This is the soft, air-driven body of a miniature gripper. Heights run from its flat gripping face.

- **Air and support:** a blunt steel tube, 1.27 mm outside and 0.84 mm bore, stands square in the centre and ends at height 2.0 mm. Flexible adhesive will bond it; leave room for that. The tube's plastic hub starts at 14.7 mm.
- **Motion:** under pressure the body closes away from the tube, round dry objects 10 to 18 mm across. Vented, it opens flat by itself.
- **Load:** 3 g with a factor of two, at friction 0.7.
- **Pressure:** 1.4 bar at work, 2 bar in test. One stroke of a 1 ml syringe must fill it.
- **Room:** a 45 mm circle when open.
- **Use:** indoors, wiped with alcohol, 5,000 grips.

Openings left over from making may be plugged afterwards. We need 30 a year, and the shape may still change.

Six grams at friction 0.7 asks 0.028 N of each of three fingers. A fourth would need more air than the syringe holds.

Each finger reaches 20 mm and has eight hollow ribs on a 0.5 mm base. The 0.4 mm slots let the ribs spread, so the finger curls toward the base. A chamber face of 12 mm², its middle 1.8 mm above the base, gives about 0.94 N mm at 1.4 bar if 31% of its thrust bends the finger. That is 0.056 N at a straight tip.

I cast it in 55 Shore A silicone round a soluble core, so no seam is peeled at each grip. A printed cavity suits 30 a year and a changing shape. Slot faces have 0.5° of draft. The 0.8 mm channels run out through the tips, to hold the core and flush it out.

Walls facing the slots are 0.5 mm; side and end walls, which nothing backs, are 0.7 mm. In the central boss, a shoulder stops the tube, a 1.2 mm seat centres it, and a cone opening to 1.9 mm takes the adhesive.

CAD program (FreeCAD, mm):

```python
"""Body."""

import math
import FreeCAD as App
import Part
from FreeCAD import Vector

FINGERS = 3
FIRST_FINGER = 90
WIDTH = 5.4
RIBS = 8
PITCH = 2.1
SLOT = 0.4
ROOT = 3.2  # the first rib's inner face
EAVE = 3.2
RIDGE = 4.9
CREST = 0.45
EDGE_R = 0.2
DRAFT = 0.5  # on the faces of the slots; the chambers follow it
BASE = 0.5
WEB_R = 2.0  # between two fingers
WALL = 0.5  # facing a slot, over a channel
END_WALL = 0.7  # at root and tip, where no neighbour backs it
SIDE_WALL = 0.7
FLOOR = 0.8  # under a chamber
FLOOR_R = 0.3  # where the walls hinge on every stroke
CHAMBER_TOP = 3.8
ROOF_SLOPE = 17  # from upright
ROOF_R = 0.15
CHANNEL_D = 0.8
CHANNEL_Z = 1.1
JUNCTION_D = 1.0  # a ball, whose lower half stays open to the channels however deep the tube is forced
BOSS_D = 2.7
BOSS_TOP = 4.0
BOSS_BLEND = 0.4  # into the ducts
SEAT_DEPTH = 2.0  # down to the shoulder that stops the tube
THROAT_D = 0.8  # under the tube's bore, so that the shoulder bears on its end face
SEAT_D = 1.2  # a light grip, which centres the tube and keeps the adhesive from its bore
SEAT_L = 0.3
WELL_D = 1.9  # the mouth of the cone above that grip, which leads the tube in and is filled with adhesive
RIB = PITCH - SLOT
END_RIB = RIB + END_WALL - WALL
CHAMBER = RIB - 2 * WALL
CHAMBER_W = WIDTH - 2 * SIDE_WALL
CHAMBERS_AT = [ROOT + END_WALL + CHAMBER / 2 + k * PITCH for k in range(RIBS)]
REACH = CHAMBERS_AT[-1] + CHAMBER / 2 + END_WALL
DUCT_W = CHANNEL_D + 2 * WALL
SEAT_Z = BOSS_TOP - SEAT_DEPTH
UP = Vector(0, 0, 1)


def around(shape):
    """Copies of a shape that lies along X, one on each finger."""
    return [shape.rotated(Vector(), UP, FIRST_FINGER + k * 360 / FINGERS) for k in range(FINGERS)]


def rounded_face(corners):
    """A flat face from its corners, each a point and a radius (0 for a sharp one)."""
    bends = []
    for i, (point, radius) in enumerate(corners):
        if radius == 0:
            bends.append([point])
            continue
        u = (corners[i - 1][0] - point).normalize()
        v = (corners[(i + 1) % len(corners)][0] - point).normalize()
        half = u.getAngle(v) / 2
        setback = radius / math.tan(half)
        middle = point + (u + v).normalize() * (radius / math.sin(half) - radius)
        bends.append([point + u * setback, middle, point + v * setback])
    edges = []
    for i, bend in enumerate(bends):
        edges.append(Part.LineSegment(bends[i - 1][-1], bend[0]).toShape())
        if len(bend) == 3:
            edges.append(Part.Arc(*bend).toShape())
    return Part.Face(Part.Wire(edges))


def rib(thickness, crest):
    """One rib across a finger that runs along X: upright flanks and a pitched roof."""
    at_eave = thickness / 2 - (EAVE - BASE) * math.tan(math.radians(DRAFT))
    section = [(thickness / 2, 0, 0), (thickness / 2, BASE, 0), (at_eave, EAVE, thickness), (crest / 2, RIDGE, crest / 2),
               (-crest / 2, RIDGE, crest / 2), (-at_eave, EAVE, thickness), (-thickness / 2, BASE, 0),
               (-thickness / 2, 0, 0)]
    face = rounded_face([(Vector(x, -WIDTH / 2, z), radius) for x, z, radius in section])
    part = face.extrude(Vector(0, WIDTH, 0))
    ends = [e for e in part.Edges if e.BoundBox.YLength < 0.01 and e.CenterOfMass.z > BASE / 4]
    return part.makeFillet(crest / 3, ends)


def duct():
    """The round-roofed wall of a channel, from the centre to the last chamber."""
    side = DUCT_W / 2
    walls = Part.makePolygon([Vector(0, -side, CHANNEL_Z), Vector(0, -side, 0), Vector(0, side, 0),
                              Vector(0, side, CHANNEL_Z)])
    roof = Part.Arc(Vector(0, side, CHANNEL_Z), Vector(0, 0, CHANNEL_Z + side), Vector(0, -side, CHANNEL_Z))
    return Part.Face(Part.Wire(walls.Edges + [roof.toShape()])).extrude(Vector(CHAMBERS_AT[-1], 0, 0))


def centre():
    """The inlet's boss, blended into the three ducts."""
    # The boss has its seam between two ducts, clear of the blends
    part = Part.makeCylinder(BOSS_D / 2, BOSS_TOP).rotated(Vector(), UP, FIRST_FINGER + 180 / FINGERS)
    for one_duct in around(duct()):
        part = part.fuse(one_duct)
    part = part.removeSplitter()
    boss = max([f for f in part.Faces if isinstance(f.Surface, Part.Cylinder)], key=lambda f: f.Surface.Radius)
    saddles = [e for e in boss.Edges if BASE < e.BoundBox.ZMax < EAVE]
    part = part.makeFillet(BOSS_BLEND, saddles)
    return part.makeFillet(EDGE_R, [e for e in part.Edges if e.BoundBox.ZMin > BOSS_TOP - 0.01])


def skin():
    """Base, ribs, ducts and boss, before they are hollowed."""
    middle_rib, end_rib, boss_and_ducts = rib(RIB, CREST), rib(END_RIB, CREST + END_RIB - RIB), centre()
    outline = []
    for k in range(FINGERS):
        turn = App.Rotation(UP, FIRST_FINGER + k * 360 / FINGERS)
        outline += [(turn.multVec(Vector(CHAMBERS_AT[-1], -WIDTH / 2, 0)), 0),
                    (turn.multVec(Vector(CHAMBERS_AT[-1], WIDTH / 2, 0)), 0),
                    (turn.multVec(Vector(WIDTH / 2 / math.tan(math.pi / FINGERS), WIDTH / 2, 0)), WEB_R)]
    base = rounded_face(outline).extrude(Vector(0, 0, BASE))
    ribs = []
    for r in CHAMBERS_AT[1:-1]:
        ribs += around(middle_rib.translated(Vector(r, 0, 0)))
    for r in (ROOT + END_RIB / 2, REACH - END_RIB / 2):
        ribs += around(end_rib.translated(Vector(r, 0, 0)))
    return base.fuse(boss_and_ducts).removeSplitter().fuse(ribs).removeSplitter()


def chamber():
    # The room in one rib, rounded at its floor, ends and ridge
    y = (CHAMBER_W - CHAMBER) / 2
    at_floor = CHAMBER / 2
    at_eave = at_floor - (EAVE - FLOOR) * math.tan(math.radians(DRAFT))
    at_top = at_eave - (CHAMBER_TOP - EAVE) * math.tan(math.radians(ROOF_SLOPE))
    section = [(-at_floor, FLOOR), (at_floor, FLOOR), (at_eave, EAVE), (at_top, CHAMBER_TOP),
               (-at_top, CHAMBER_TOP), (-at_eave, EAVE), (-at_floor, FLOOR)]
    straight = Part.Face(Part.makePolygon([Vector(x, -y, z) for x, z in section])).extrude(Vector(0, 2 * y, 0))
    half = [(0, FLOOR), (at_floor, FLOOR), (at_eave, EAVE), (at_top, CHAMBER_TOP), (0, CHAMBER_TOP), (0, FLOOR)]
    end = Part.Face(Part.makePolygon([Vector(x, y, z) for x, z in half])).revolve(Vector(0, y, 0), UP, 180)
    room = straight.fuse([end, end.rotated(Vector(), UP, 180)]).removeSplitter()
    room = room.makeFillet(FLOOR_R, [e for e in room.Edges if e.BoundBox.ZMax < FLOOR + 0.01])
    return room.makeFillet(ROOF_R, [e for e in room.Edges if e.BoundBox.ZMin > CHAMBER_TOP - 0.01])


def channel():
    # It runs on through the fingertip, where the core is held and washed out
    bore = Part.makeCylinder(CHANNEL_D / 2, REACH, Vector(JUNCTION_D / 4, 0, CHANNEL_Z), Vector(1, 0, 0))
    # Its seam lies at the side, clear of the throat
    return bore.rotated(Vector(0, 0, CHANNEL_Z), Vector(1, 0, 0), -90)


def inlet():
    # Junction, throat, the tube's seat and the well above it
    bottom = CHANNEL_Z - JUNCTION_D / 2
    neck = CHANNEL_Z + math.sqrt((JUNCTION_D / 2) ** 2 - (THROAT_D / 2) ** 2)
    ball = Part.Arc(Vector(0, 0, bottom), Vector(JUNCTION_D / 2, 0, CHANNEL_Z), Vector(THROAT_D / 2, 0, neck))
    bore = Part.makePolygon([Vector(THROAT_D / 2, 0, neck), Vector(THROAT_D / 2, 0, SEAT_Z), Vector(SEAT_D / 2, 0, SEAT_Z),
                             Vector(SEAT_D / 2, 0, SEAT_Z + SEAT_L), Vector(WELL_D / 2, 0, BOSS_TOP),
                             Vector(0, 0, BOSS_TOP), Vector(0, 0, bottom)])
    return Part.Face(Part.Wire([ball.toShape()] + bore.Edges)).revolve(Vector(), UP, 360)


def air_space():
    """Inlet, channels and chambers."""
    one_chamber, one_channel, the_inlet = chamber(), channel(), inlet()
    chambers = []
    for r in CHAMBERS_AT:
        chambers += around(one_chamber.translated(Vector(r, 0, 0)))
    return the_inlet.fuse(around(one_channel)).fuse(chambers)


outside, air = skin(), air_space()
result = outside.cut(air)
Part.show(result)
```
